Each drive wheel of a 70 kg cleaning robot hangs on a trailing arm. One design must fit left and right; 600 a year. Datum: pivot axis at the arm's middle, x outboard, y rear, z up.

- Pivot: 16 mm axle in flanged plastic bushes, 18 mm outside, 6 mm long. The frame's wall is at x = −27.
- Hub motor: axis at y = 70, z = 27.5; shoulder at x = 25; shaft 16 mm with flats 14 mm apart, level, and an M16 nut. Wheel 165 mm, centred at x = 59; its tyre starts at x = 35.
- Limit pin: 8 mm, upright at y = 106. A 20 mm rubber ring and a 26 mm spring round it bear down at z = 5. A lower ring stops the arm at z = −24.5.

Worst load: 350 N up at the wheel, with 12 N m of motor torque. Wet floors.

The wheel hangs 59 mm outside the arm's middle, so the arm must resist twist: 350 × 59 = 20.7 N m. I fold a channel 50 mm wide from S235 plate, zinc plated against the wet. The bushes sit in its two cheeks, about 44 mm apart, and take that twist as some 470 N each.

An open channel's resistance to twist grows with the cube of its thickness. 5 mm is 4.6 times as stiff as 3 mm, which keeps the wheel upright. Where the outer cheek joins the web, 350 N at 36 mm bends 94 mm of plate to about 32 MPa.

The web's top lies at z = 5. Its flat, 30 mm wide between the bends, seats the spring and ring. A 13.5 mm hole, 1 mm behind the pin, gives the pin room as the arm swings.

The flatted shaft hole goes through both cheeks, so the same piece serves either side. Bush seats are reamed after bending, to line up.

The part in build123d (millimetres):

```python
"""Swing arm."""

import math
from functools import cache
from build123d import *

UP = (0, 0, 1)
CENTRE = [(0, 0)]
SIDES = (1, -1)


def sin(angle):
    return math.sin(math.radians(angle))


def tan(angle):
    return math.tan(math.radians(angle))


WHEEL_D = 165
WHEEL_Y = 104
HUB_SHAFT, HUB_FLATS = 16, 14
ARM_X, ARM_WEB_Y, ARM_WEB_Z, ARM_EYE = (126, 176), (64, 158), 60, 14
ARM_T, ARM_RELIEF, ARM_HOLE = 5, 6, (13.5, 1)  # plate, bend relief; the hole round the limit pin, and how far behind the pin it lies
PIVOT = (34, 55)
PIVOT_BUSH = (18, 24, 1.8, 6, 16.15)
SPRING_AT = (sum(ARM_X) / 2, 140)


def across_x(x):
    """The plane at x, with y and z as its axes."""
    return Plane.YZ.offset(x)


def level(z):
    return Plane.XY.offset(z)


def block(x, y, z, mode=Mode.ADD):
    """A box between three pairs of coordinates."""
    with Locations((min(x), min(y), min(z))):
        Box(abs(x[1] - x[0]), abs(y[1] - y[0]), abs(z[1] - z[0]), align=Align.MIN, mode=mode)


def rounds(plane, points, d, depth, mode=Mode.ADD):
    """Cylinders that rise from a plane by depth."""
    add([Solid.make_cylinder(d / 2, abs(depth), Plane(plane.from_local_coords((*p, min(depth, 0))), plane.x_dir, plane.z_dir)) for p in points], mode=mode)


def holes(plane, points, d, depth):
    rounds(plane, points, d, depth, Mode.SUBTRACT)


def shape(*corners):
    """A polygon; a corner with a third number is rounded to that radius."""
    with BuildSketch() as sketch:
        Polygon(*[c[:2] for c in corners], align=None)
        for c in corners:
            if len(c) > 2:
                fillet(sketch.vertices().sort_by_distance((*c[:2], 0))[0], c[2])
    return sketch.face()


def raise_(plane, faces, depth, mode=Mode.ADD):
    """Extrudes faces that are drawn in a plane."""
    add([Solid.extrude(plane * f, plane.z_dir * depth) for f in (faces if isinstance(faces, list) else [faces])], mode=mode)


def bend(start, end, one, other, t):
    """A sheet metal bend with an inside radius of t. Its outer faces would meet from start to end, and its legs run along one and other."""
    start, one, other = Vector(start), Vector(one).normalized(), Vector(other).normalized()
    half, middle = one.get_angle(other) / 2, (one + other).normalized()
    centre = start + middle * (2 * t / sin(half))
    outer = [start + one * (2 * t / tan(half)), centre - middle * (2 * t), start + other * (2 * t / tan(half))]
    inner = [(p + centre) / 2 for p in outer]
    edges = [Edge.make_three_point_arc(*outer), Edge.make_line(outer[2], inner[2]), Edge.make_three_point_arc(*inner[::-1]), Edge.make_line(inner[0], outer[0])]
    add(Solid.extrude(Face(Wire(edges)), Vector(end) - start))


@cache
def make_swing_arm():
    """About its pivot; the same piece serves both sides. The spring stands on the web, between the cheeks."""
    t, half, r = ARM_T, (ARM_X[1] - ARM_X[0]) / 2, ARM_EYE
    (start, end), web, hub = (y - PIVOT[0] for y in ARM_WEB_Y), ARM_WEB_Z - PIVOT[1], (WHEEL_Y - PIVOT[0], WHEEL_D / 2 - PIVOT[1])
    low, top, heel = web + t, hub[1] + 19, start - ARM_RELIEF
    cheek = shape((start, low), (end, low), (end, low + 14, 6), (hub[0] + 16, top, 16), (start, top, 30), (-r, r + 4, r), (-r, -r, r), (heel, -r, r), (heel, low + 5, 2.5), (start, low + 5, 2.5))
    with BuildPart() as arm:
        block((2 * t - half, half - 2 * t), (start, end), (web - t, web))
        for s in SIDES:
            bend((s * half, start, web - t), (s * half, end, web - t), (-s, 0, 0), UP, t)
            raise_(across_x(s * half), cheek, -s * t)
        holes(across_x(-half), CENTRE, PIVOT_BUSH[0], 2 * half)
        with BuildSketch(across_x(-half)):
            with Locations(hub):
                Circle(HUB_SHAFT / 2 + 0.1)
                Rectangle(HUB_SHAFT + 2, HUB_FLATS + 0.2, mode=Mode.INTERSECT)
        extrude(amount=2 * half, mode=Mode.SUBTRACT)
        holes(level(web), [(0, SPRING_AT[1] + ARM_HOLE[1] - PIVOT[0])], ARM_HOLE[0], -t)
    return arm.part


result = make_swing_arm()
```
